This plate carries a 630 g cinema camera set on a quadcopter and tilts with it. It is hinged at the rear and propped by struts at the front.

Datum: above the hinge axis, on the centre line, y aft.
- Hinge bar below: two M3 screws at (±5.5, 0).
- Strut lugs below, 15 mm wide: M3 screws at (±19, -75) and (±19, -64.5). The strut pins are at y = -80.
- A riser covers the plate's rear part, so screw heads there must not stand proud.
- Camera: two 1/4-20 screws from below at (±13, -20).
- Lens support on top, 34 x 10 mm: two M3 screws from below at (±7.5, -80).
- Side rails stand 54 mm apart at the hinge.
- Worst load, in a 10 g landing: the struts push the plate forward with 600 N and up with 100 N at their pins, 5 mm below its underside.

The yearly need is 40.

Everything bolts to one or other of two flat faces, so a routed plate of 4 mm phenolic laminate does the job. It is 53 mm wide, which leaves 0.5 mm to each rail, and 98.5 mm long, from 9 mm behind the hinge to 4.5 mm ahead of the lens support.

The strut pins load it hardest, 7 mm below its mid-plane. Near the rear of the three slots, each 26 x 6 mm, the moment 33 mm behind the pins is 100 x 33 + 600 x 7 = 7,500 N mm. With 35 mm of width left there, bending gives 80 MPa and the pull of 600 N adds 4 MPa. The stress is about 85 MPa, so the plate needs a load test before it flies.

The six screws into bar and lugs are countersunk from above so that the riser and the lens support lie flat. The outer ones sit 7.5 mm from the edge, which leaves 4.1 mm beside each 6.8 mm sink. The camera's holes are 6.8 mm for its 6.35 mm screws.

The model, in CadQuery:

```python
"""Camera plate. The origin lies over the pivot."""

import cadquery as cq

SIDES = (1, -1)
M3_CLEAR = 3.2
TRIPOD_CLEAR = 6.8
M3_SINK = 6.8  # ISO 10642 head
PIN_Y = -80
PIVOT_SCREW_X = 5.5
SUPPORT_SCREW_X = 7.5
STRUT_LUG_W = 15
STRUT_LUG_SCREWS = (5, 15.5)
TRAY_W = 53
TRAY_T = 4
TRAY_FRONT = -89.5
TRAY_BACK = 9
TRAY_R = 4
TRAY_SLOTS, TRAY_SLOT_Y, TRAY_SLOT_L, TRAY_SLOT_W = (-10, 0, 10), -57, 26, 6
STRUT_LUG_X = (TRAY_W - STRUT_LUG_W) / 2
TRAY_SCREWS = [(a * PIVOT_SCREW_X, 0) for a in SIDES] + [(a * STRUT_LUG_X, PIN_Y + y) for a in SIDES for y in STRUT_LUG_SCREWS]
CAMERA_SCREWS = [(a * 13, -20) for a in SIDES]

plate = (
    cq.Workplane("XY")
    .center(0, (TRAY_FRONT + TRAY_BACK) / 2)
    .rect(TRAY_W, TRAY_BACK - TRAY_FRONT)
    .extrude(TRAY_T)
    .edges("|Z")
    .fillet(TRAY_R)
    .faces(">Z")
    .workplane(origin=(0, 0, 0))
    .pushPoints([(x, TRAY_SLOT_Y) for x in TRAY_SLOTS])
    .slot2D(TRAY_SLOT_L, TRAY_SLOT_W, 90)
    .cutThruAll()
    .pushPoints(TRAY_SCREWS)
    .cskHole(M3_CLEAR, M3_SINK, 90)
    .pushPoints([(a * SUPPORT_SCREW_X, PIN_Y) for a in SIDES])
    .hole(M3_CLEAR)
    .pushPoints(CAMERA_SCREWS)
    .hole(TRIPOD_CLEAR)
)

result = plate
```
